- Upper half of the gas vessel of a 10 kV switch. It also carries the three live upper contacts.
- Datum: the rotor's axis and the middle pole.
- Contacts: copper stems of 25 mm at 0 and ±210 mm, with their tops 245 mm above the axis.
- Earth contact: a 16 mm stem at -105 mm, 60 degrees left of upright. Its comb inside reaches a radius of 116 mm.
- Rotor: body to ±305.7 mm, 30 mm journals to ±317 mm. In front, a 25 mm shaft with a seal of 40 x 7 mm, centred at -323.5 mm.
- Gas tube: 18 mm, through the front end, 45 mm left and 100 mm up.
- Lower half: the same bore, flange and holes, glued gas-tight under this one.
- The deck under both flanges has six M6 threads, at ±151 mm across and 0 and ±300 mm along. The shaft must be lined up on assembly.
- SF6 at 0.4 bar gauge; creepage 240 mm outside.
- 400 a year; room 496 mm wide.

Live metal must pass a gas-tight wall, so I cast the shell in epoxy round its stems and gas tube. That saves a bolted joint round each of them.

It is split at the rotor's axis. The rotor can be laid in, and the mould's core draws out downward, but for a loose piece above the slanting earth comb. The outer mould opens sideways, because the sheds would hook one that opened upward. Its front plate draws forward off the gas tube, and a loose bush round the slanting earth stem comes out with the casting.

The bore's radius of 120 mm clears the earth comb by 4 mm. The gas hardly loads the 12 mm wall: 0.04 x 120/12 = 0.4 MPa. The ends are 24 mm thick, since the front one holds a bearing 11.5 mm deep and the groove for the seal.

Each contact stands in a tower that rises to 230 mm above the axis, with two sheds of 110 mm. Each shed adds about 37 mm of creepage.

The flange is 16 mm thick. Its six holes are 9 mm for M6 bolts, so the switch can shift 1.5 mm each way to line up its shaft.

The model, in OpenSCAD:

```openscad
// Upper switch shell. The rotor's axis is the y axis, the middle pole stands at y = 530, and the front is toward -y.

$fn = 96;

// Evenly spaced places about a middle.
function row(count, pitch, middle = 0) =
    [for (k = [0 : count - 1]) middle + (k - (count - 1) / 2) * pitch];

CLEAR_M8 = 9;
MV_POLE_Y = 530;
MV_POLE_PITCH = 210;
POLES = row(3, MV_POLE_PITCH, MV_POLE_Y);
SHELL_R = 132;
SHELL_WALL = 12;
SHELL_Y = [200, 860];
SHELL_END = 24;
SHELL_ROUND = 20;
SHELL_FLANGE = 165;
SHELL_FLANGE_T = 16;
SHELL_FN = 240;
TOWER_H = 230;
CONTACT_D = 25;
JAW_R = [75, 108];
SWITCH_STEP = 60;
JOURNAL_D = 30;
SHAFT_D = 25;
SHAFT_SEAL = [40, 7];
SHAFT_SEAL_IN = 10;
JOURNAL_IN = 13;
EARTH_STEM_Y = MV_POLE_Y - MV_POLE_PITCH / 2;
EARTH_STEM_D = 16;
GAS_SPOT = [-45, 100];
GAS_PORT_D = 18;
eps = 0.1;

near = SHELL_Y[0];
far = SHELL_Y[1];

// A cylinder along y, centred on a point.
module y_rod(point, d, length) {
    translate(point)
        rotate([-90, 0, 0])
            cylinder(d = d, h = length, center = true);
}

// The upper half of a drum along y, with rounded ends.
module drum() {
    length = far - near;
    translate([0, MV_POLE_Y, 0])
        rotate([90, 0, 0])
            rotate_extrude(angle = 180, $fn = SHELL_FN)
                intersection() {
                    offset(r = SHELL_ROUND)
                        offset(delta = -SHELL_ROUND)
                            square([2 * SHELL_R, length], center = true);
                    translate([0, -length / 2 - 1])
                        square([SHELL_R + 1, length + 2]);
                }
}

module flange() {
    translate([-SHELL_FLANGE, near - 12, 0])
        cube([2 * SHELL_FLANGE, far - near + 24, SHELL_FLANGE_T]);
}

module tower() {
    sheds = [for (z = [160, 195])
        each [[32, z], [55, z + 3], [55, z + 8], [32, z + 16]]];
    rotate_extrude()
        polygon(concat(
            [[0, 100], [46, 100], [40, 140]],
            sheds,
            [[28, TOWER_H], [0, TOWER_H]]
        ));
}

module shell_bolts() {
    for (x = [-1, 1] * (SHELL_FLANGE - 14), y = row(3, 300, MV_POLE_Y))
        translate([x, y, SHELL_FLANGE_T / 2])
            cylinder(d = CLEAR_M8, h = 20, center = true);
}

// Half of the gas vessel, above the rotor's axis.
module switch_shell() {
    middle = [0, MV_POLE_Y, 0];
    difference() {
        union() {
            drum();
            flange();
            for (y = POLES)
                translate([0, y, 0])
                    tower();
        }
        y_rod(middle, 2 * (SHELL_R - SHELL_WALL), far - near - 2 * SHELL_END, $fn = SHELL_FN);
        for (y = POLES)
            translate([0, y, 0])
                cylinder(d = CONTACT_D, h = TOWER_H + eps);
        y_rod(middle, JOURNAL_D + 0.3, far - near - 2 * JOURNAL_IN + 1);  // the rotor's bearings
        y_rod([0, near, 0], SHAFT_D + 1, 2 * JOURNAL_IN);
        y_rod([0, near + SHAFT_SEAL_IN - SHAFT_SEAL[1] / 2, 0], SHAFT_SEAL[0], SHAFT_SEAL[1]);
        shell_bolts();  // wide, so that the shaft can be lined up with the mechanism
    }
}

difference() {
    switch_shell();
    // earthing stem
    rotate([0, -SWITCH_STEP, 0])
        translate([0, EARTH_STEM_Y, JAW_R[1]])
            cylinder(d = EARTH_STEM_D, h = SHELL_R + 5 - JAW_R[1]);
    // gas port
    y_rod([GAS_SPOT[0], near, GAS_SPOT[1]], GAS_PORT_D, 3 * SHELL_END);
}
```
